Two of these arms carry each washing head of a facade robot, out in front of a lifting yoke. They are in plain sight.

Datum: A is the distance out from the yoke's face, B the height over the top of the head's beam.

1. Yoke: two M5 screws come through it at B 10 and B 21.
2. Head: two M5 threads in the beam at A 64 and A 82. They must be reached from above.
3. The head's cover has an opening of 24 × 44 mm, centred on these threads. It lies up to B 2 before and behind the opening, and up to B 18 beside it.
4. A 5 mm plate, screwed to the beam's top, reaches from A 6 to A 29.5, and the arm rests on it.
5. The head rises by 30 mm past a fixed deck edge. So whatever is nearer than 3 mm to the yoke's face must stay below B 32.
6. Load per arm: 45 N from the glass, and 30 N of head weight along A.
7. Rain and cleaning agents. 800 a year.

Light loads and many neighbours: 45 N at 73 mm is only 3.3 N m at the root, so fit decides the shape, not strength. The arm is milled from 6061-T6 and painted.

It is 23 mm wide, which passes the 24 mm opening with 0.5 mm on each side. The foot is 40 mm long and stands on the beam. Toward the yoke its underside steps up to B 5, over the cover's skin and onto the plate.

The root is low, and its upper part is set back to A 5. When the head rises, that face passes the deck's edge with 2 mm to spare. The slope below it comes nearer: it reaches B 31 at A 3, so at the end of the rise it is 0.7 mm from the deck's edge.

Two long M5 screws go down through the foot from a common slot in the top, 11 mm wide and 5.5 mm deep, which sinks their heads. The yoke's screws enter threads 12.5 mm deep in the root. A window through the middle saves about 60 g per arm. The outline's side edges have a 2 mm chamfer.

The model, in OpenSCAD:

```openscad
// Mount arm. Y runs out from the yoke and Z upward: A 0 is at Y 399, and B 0 at Z 64.

$fn = 96;
eps = 0.01;

HEAD_Y = 472;
MOUNT_WIDTH = 23;
FOOT_LENGTH = 40;  // the arm's foot, through the opening in the head's cover
SHOE_T = 5;
BULKHEAD_Y = 371;
BULKHEAD_T = 10;
YOKE_T = 5;
ARM_SCREWS_Z = [74, 85];
MOUNT_TOP = 128;
MOUNT_SCREWS = [-9, 9];
MOUNT_CHAMFER = 2;
BEAM_TOP = 64;
YOKE_Y = BULKHEAD_Y + BULKHEAD_T + 13;  // the yoke's back; its guides take up the 13
SCREW = 5;
PITCH = 0.8;
CLEAR = 5.5;
MOUNT_RECESS = 5.5;
ARC_STEPS = 24;

root = YOKE_Y + YOKE_T;

mount_face = [
    [root, BEAM_TOP + SHOE_T],
    [HEAD_Y - FOOT_LENGTH / 2 - 4, BEAM_TOP + SHOE_T, 4.2],
    [HEAD_Y - FOOT_LENGTH / 2, BEAM_TOP],
    [HEAD_Y + FOOT_LENGTH / 2, BEAM_TOP],
    [HEAD_Y + FOOT_LENGTH / 2, 74, 5],
    [522, 92, 8],
    [522, MOUNT_TOP, 12],
    [430, MOUNT_TOP, 3],
    [404, 112, 3],
    [404, 97, 5],
    [root, 92]
];

mount_window = [[424, 80, 6], [452, 80, 6], [452, 117, 6], [434, 117, 6], [424, 110, 6]];

function direction(angle) = [cos(angle), sin(angle)];
function heading(a, b) = atan2(b.y - a.y, b.x - a.x);

// The points that round b, moved inward by inset; the outline runs counterclockwise.
function corner(a, b, c, radius, inset) =
    let (
        start = heading(a, b) + 90,
        turn = (heading(b, c) + 90 - start + 540) % 360 - 180,
        n1 = direction(start),
        n2 = direction(start + turn),
        mitre = (n1 + n2) / (1 + n1 * n2),
        r = sign(turn) * radius,
        spot = [b.x, b.y]
    )
    radius == 0
        ? [spot + inset * mitre]
        : [for (k = [0 : ARC_STEPS])
            spot + r * mitre - (r - inset) * direction(start + turn * k / ARC_STEPS)];

// The outline of the corners [x, y] or [x, y, radius].
function outline(points, inset = 0) =
    let (n = len(points))
    [for (k = [0 : n - 1])
        let (p = points[k])
        each corner(points[(k + n - 1) % n], p, points[(k + 1) % n],
                    len(p) > 2 ? p[2] : 0, inset)];

// A plate across X, with both faces chamfered all round.
module chamfered_plate(points, width, chamfer) {
    full = outline(points);
    small = outline(points, chamfer);
    n = len(full);
    x = width / 2;

    polyhedron(
        points = concat(
            [for (p = small) [-x, p.x, p.y]],
            [for (p = full) [-x + chamfer, p.x, p.y]],
            [for (p = full) [x - chamfer, p.x, p.y]],
            [for (p = small) [x, p.x, p.y]]
        ),
        faces = concat(
            [[for (i = [0 : n - 1]) i]],
            [for (k = [0 : 2], i = [0 : n - 1])
                let (j = (i + 1) % n)
                [k * n + j, k * n + i, (k + 1) * n + i, (k + 1) * n + j]],
            [[for (i = [n - 1 : -1 : 0]) 3 * n + i]]
        ),
        convexity = 6
    );
}

module bore(d, depth) {
    translate([0, 0, -eps])
        cylinder(d = d, h = depth + eps);
}

// A tapped hole is at its major diameter, with the core hole three pitches deeper.
module tapped(size, depth, pitch) {
    bore(size, depth);
    bore(size - pitch, depth + 3 * pitch);
}

module mount_recess() {
    radius = 5.4;
    translate([0, HEAD_Y, MOUNT_TOP - MOUNT_RECESS])
        linear_extrude(MOUNT_RECESS + eps)
            offset(r = radius)
                square([11 - 2 * radius, 29 - 2 * radius], center = true);
}

module arm() {
    difference() {
        chamfered_plate(mount_face, MOUNT_WIDTH, MOUNT_CHAMFER);

        rotate([90, 0, 90])
            linear_extrude(MOUNT_WIDTH + 2 * eps, center = true)
                polygon(outline(mount_window));

        mount_recess();

        for (y = MOUNT_SCREWS)
            translate([0, HEAD_Y + y, MOUNT_TOP - MOUNT_RECESS])
                rotate([180, 0, 0])
                    bore(CLEAR, 60);

        for (z = ARM_SCREWS_Z)
            translate([0, root, z])
                rotate([-90, 0, 0])
                    tapped(SCREW, 12.5, PITCH);
    }
}

arm();
```
